- A dark badge for the top of a toy quadcopter, carrying the brand name on a flat of at least 13 × 4 mm.
- Datum: body centre, z from the ground, long side of the name along x.
- It sits in an octagonal well of the top shell, a square along x and y with its corners cut off at 45°: 16 mm across at the floor (z 21.2), where 9.4 mm of each side is left, widening to 18.4 mm across and 10.6 mm a side at the rim (z 22.5).
- The well's floor is 0.9 mm thick, with two Ø1.5 holes at (0, ±4.4). At least 1 mm is free below it, except where a foam pad 4 mm square is stuck on afterwards, with its middle at (-3.7, 5.3).
- It must stay on through knocks and can't be picked off by a child. It never has to come off again.
- 200,000 a year.

Since the badge never comes off, two Ø1.4 pegs go through the floor and are melted into heads 2.4 mm across and 0.5 mm high. That needs no glue and no extra part, and ABS melts over cleanly.

The octagon is 15.8 mm across, which leaves 0.1 mm a side at the well's floor; beside the band the gap opens to 1.45 mm at the rim. A band 4.6 mm wide arches over it. Its flat top is 14.8 mm long at z 23.6, enough for the name. The ends of the band lie close over the well's slopes and stand only 0.4 mm above its rim.

The part is injection-moulded black and hollowed from below to walls of about 1 mm, because a solid block would sink under the printed face. Only the band's ends, from 6.7 mm out, stay solid and about 2 mm thick: they may sink a little, but the 13 mm that the name needs lies over the hollow. A groove 0.4 mm wide and 0.2 mm deep runs round the top on both sides of the band.

The model, in build123d:

```python
"""Top trim."""

import math
from functools import cache
from build123d import *

WALL = 1
ROOF = 0.9
PLAY = 0.1  # between the band's ends and the well's rim
DRAFT = 1
FINE_DRAFT = 0.6
LIP_DRAFT = 5  # in the hollow under the band
BURY = 0.3  # height of the band's underside above the well's floor
CROWN = 22.5
WELL = 21.2  # floor of the well that holds the trim
WELL_SIDES = [(WELL, 8, 4.7), (CROWN, 9.2, 5.3)]
TRIM_TOP = 22.9
TRIM = [(WELL, 7.9, 4.65), (22.4, 7.85, 4.62), (TRIM_TOP, 7.35, 4.35)]
GROOVE, GROOVE_W, GROOVE_DEEP = (5.9, 3.8), 0.4, 0.2
TRIM_ROOM = [(WELL, 6.95, 4.2), (TRIM_TOP - GROOVE_DEEP - ROOF, 6.9, 4.18)]
BAND_W, BAND_TOP, BAND_FLAT, BAND_END = 4.6, 23.6, 7.4, 9.2
STAKE_Y, STAKE_D, STAKE_HEAD_D, STAKE_HEAD_H = 4.4, 1.4, 2.4, 0.5


def lean(height, angle=DRAFT):
    """How far a drafted wall moves over a height."""
    return height * math.tan(math.radians(angle))


def stacked(layers):
    """A loft through outlines (height, corners) whose facets are true planes."""
    rings = [[(x, y, z) for x, y in corners] for z, corners in layers]
    facets = [rings[0], rings[-1]]
    for low, high in zip(rings, rings[1:]):
        facets += [(low[k - 1], low[k], high[k], high[k - 1]) for k in range(len(low))]
    return Solid(Shell([Face(Wire.make_polygon(corners)) for corners in facets]))


def faceted(rows):
    """A solid through octagons."""
    return stacked([(z, [(a, -b), (a, b), (b, a), (-b, a), (-a, b), (-a, -b), (-b, -a), (b, -a)]) for z, a, b in rows])


def block(xs, ys, zs, angle=0, corner=0):
    """A block between limits, drafted so that it narrows from the first height to the second."""
    base = Plane((sum(xs) / 2, sum(ys) / 2, zs[0]), x_dir=(1, 0, 0), z_dir=(0, 0, zs[1] - zs[0]))
    with BuildPart() as solid:
        with BuildSketch(base):
            Rectangle(abs(xs[1] - xs[0]), abs(ys[1] - ys[0]))
        extrude(amount=abs(zs[1] - zs[0]))
        if angle:
            draft(solid.faces().filter_by(Axis.Z, reverse=True), base, angle)
        if corner:
            fillet(solid.edges().filter_by(lambda edge: abs(edge.tangent_at().Z) > 0.9), corner)
    return solid.part


def about(middle, width):
    return middle - width / 2, middle + width / 2


def turned(profile, start=0, arc=360):
    """A profile (radius, height) revolved about z."""
    with BuildPart() as solid:
        with BuildSketch(Plane.XZ.rotated((0, 0, start))):
            Polygon(*profile, align=None)
        revolve(axis=Axis.Z, revolution_arc=arc)
    return solid.part


def pin(radius, z0, z1, angle=FINE_DRAFT):
    """A round pin that narrows by the draft from z0 to z1."""
    return turned([(0, z0), (radius, z0), (radius - lean(abs(z1 - z0), angle), z1), (0, z1)])


@cache
def make_top_trim(staked=True):
    flat, corner = GROOVE
    (_, well_floor, _), (_, well_rim, _) = WELL_SIDES
    with BuildPart() as trim:
        add(faceted(TRIM))
        with BuildPart(mode=Mode.SUBTRACT):
            for way, mode in ((1, Mode.ADD), (-1, Mode.SUBTRACT)):
                rows = ((TRIM_TOP - GROOVE_DEEP, way * GROOVE_W / 4), (TRIM_TOP, way * GROOVE_W / 2))
                add(faceted([(z, flat + d, corner + 0.4 * d) for z, d in rows]), mode=mode)
        # The band arches over the octagon, and its ends stay about 0.1 mm clear of the well's slope.
        with BuildSketch(Plane.XZ):
            with BuildLine():
                Polyline((BAND_FLAT, BAND_TOP), (0, BAND_TOP), (0, WELL + BURY), (well_floor + BURY / 2, WELL + BURY),
                         (well_rim, CROWN + PLAY), (BAND_END, TRIM_TOP))
                TangentArc((BAND_FLAT, BAND_TOP), (BAND_END, TRIM_TOP), tangent=(1, 0))
            make_face()
            mirror(about=Plane.YZ)
        extrude(amount=BAND_W / 2, both=True)
        add(faceted(TRIM_ROOM), mode=Mode.SUBTRACT)
        add(block(about(0, 2 * TRIM_ROOM[1][1] - 0.4), about(0, BAND_W - 2 * WALL), (TRIM_ROOM[1][0], BAND_TOP - WALL), LIP_DRAFT), mode=Mode.SUBTRACT)
        # Two heat stakes
        tail = STAKE_HEAD_H * (STAKE_HEAD_D / STAKE_D) ** 2
        with Locations((0, STAKE_Y), (0, -STAKE_Y)):
            add(pin(STAKE_D / 2, TRIM_ROOM[1][0], WELL - ROOF - (0 if staked else tail)))
            if staked:
                add(pin(STAKE_HEAD_D / 2, WELL - ROOF, WELL - ROOF - STAKE_HEAD_H))
    return trim.part


result = make_top_trim()
```
